Two upright walls across the frame hold the pin on which the front axle swings, one ahead of the axle and one behind. We build 40 walls a year.

Datum: the middle of the wall's lower edge. The frame's side plates stand 280 mm to each side, and a cover plate closes the top at 223 mm. The pin's axis is 93 mm up. A separately made boss with a 50 mm spigot, 12 mm long, holds the pin; it needs 1 mm of float all round so that both walls' bosses can be lined up before they are fixed.

Each wall carries 6 kN from the pin at rest, three times that in ruts. The radiator's air has to pass: at least 350 cm² open. Two cable runs need 50 mm grommets near the top. Behind the rear wall two 10 mm ribs are welded on, from 256 to 266 mm out.

The wall is flat 12 mm S355, laser-cut with all its openings and welded in on its edges. Its thickness matches the boss's spigot.

The boss sits in a 52 mm hole, which gives the float asked for. The bore therefore needs no machining after welding.

For air there are two windows of 140 × 150 mm with 30 mm corners, about 404 cm² together. They end 250 mm from the middle, so the ribs land on solid plate. The strip above each window is the weakest place, 35 mm high. Half of the pin's load goes to each side and is shared by the strips above and below: 1,500 N × 70 mm / (12 × 35² / 6) = 43 MPa at rest and about 130 MPa in ruts, without counting the cover plate's help.

The cable holes lie 60 mm either side of the middle and 178 mm up, between the boss and the top edge.

The part in OpenSCAD (millimetres):

```openscad
// Cross wall. x runs across the frame from its middle, and y is the height above the ground: the wall's lower edge lies at y = 817.

$fn = 96;

SWING_Z = 910;
FRAME_Y = 290;  // outer face of the side plates
FRAME_T = 10;   // thickness of the side plates
BAY_Y = FRAME_Y - FRAME_T;
CHIN_Z = 817;
DECK_Z = 1050;

WALL_T = 12;  // thickness of the wall
BOSS_HOLE = 52;
WALL_HOLES = [[-60, 995], [60, 995]];  // for cables
WALL_HOLE = 50;
SADDLE_Z = DECK_Z - FRAME_T;

module rounded_rectangle(size, radius) {
    offset(r = radius)
        square([size[0] - 2 * radius, size[1] - 2 * radius], center = true);
}

linear_extrude(height = WALL_T)
    difference() {
        translate([-BAY_Y, CHIN_Z])
            square([2 * BAY_Y, SADDLE_Z - CHIN_Z]);
        translate([0, SWING_Z])
            circle(d = BOSS_HOLE);
        for (p = WALL_HOLES)
            translate(p)
                circle(d = WALL_HOLE);
        for (x = [-180, 180])
            translate([x, 930])
                rounded_rectangle([140, 150], 30);  // fresh air passes here
    }
```
